Design the cover that closes one side of a control cabinet's plinth. A fitter takes it off to reach the floor bolts.

Measured from the middle of the opening, the plinth's corner pieces end at ±177 mm sideways, and the floor and the cabinet's frame lie at ±50 mm. Behind the opening stand two cleats, set back 2 mm from the corners' outer face. They reach from the corners to ±140 mm and are 70 mm high. Their M6 threads are at ±153 mm sideways and ±22 mm in height.

Only screw heads may stand out beyond the corners. The corners carry the cabinet's weight; the cover has to take a shoe pushing with 200 N at its middle and bend less than 1 mm. It stands indoors at up to 35 °C, on floors that are mopped. We need 300 a year.

The cover carries no weight, so what matters is a flush face that a shoe can't push in. I cut it from 2 mm DC01 sheet: on cleats set back by 2 mm, its face lies level with the corners. It is 350 x 98 mm, which leaves 2 mm at each end and 1 mm above and below.

A flat sheet would be too soft. Its second moment is 98 x 2³ / 12 = 65 mm⁴, and 200 N over the 306 mm between screws gives 200 x 306³ / (48 x 210,000 x 65) = 9 mm. Folding the long edges inward to a depth of 14 mm raises the second moment to about 2,500 mm⁴ and cuts this to about 0.2 mm. The lips pass above and below the cleats, 12 mm clear.

Four 6.6 mm holes give the M6 screws 0.3 mm of play all round. Powder coat protects it from the mop.

The part in CadQuery (millimetres):

```python
"""Plinth side."""

import cadquery as cq

SHEET = 2  # frame, door, panels, plinth, rails, shelves
CLEAR = {3: 3.4, 4: 4.5, 5: 5.5, 6: 6.6, 8: 9, 10: 11, 12: 13.5}
DEPTH = 500
PLINTH_H = 100
PLINTH_CORNER = 73
PLINTH_SEAM = 2
PLINTH_LIP = 14
PLINTH_SCREW_IN, PLINTH_SCREW_Z = 97, 22  # from the corner, from mid height

over = DEPTH
w = over - 2 * (PLINTH_CORNER + PLINTH_SEAM)
h = PLINTH_H - PLINTH_SEAM

# the inside of the folded sheet, bent to an inside radius of its thickness
inside = (
    cq.Workplane("XY", origin=(0, 0, -PLINTH_LIP))
    .box(w, h - 2 * SHEET, PLINTH_LIP - SHEET, centered=(True, True, False))
    .edges("|X and >Z")
    .fillet(SHEET)
)

result = (
    cq.Workplane("XY", origin=(0, 0, -PLINTH_LIP))
    .box(w, h, PLINTH_LIP, centered=(True, True, False))
    .edges("|X and >Z")
    .fillet(2 * SHEET)
    .cut(inside)
    .faces(">Z")
    .workplane(origin=(0, 0, 0))
    .rect(over - 2 * PLINTH_SCREW_IN, 2 * PLINTH_SCREW_Z, forConstruction=True)
    .vertices()
    .hole(CLEAR[6])
)
```
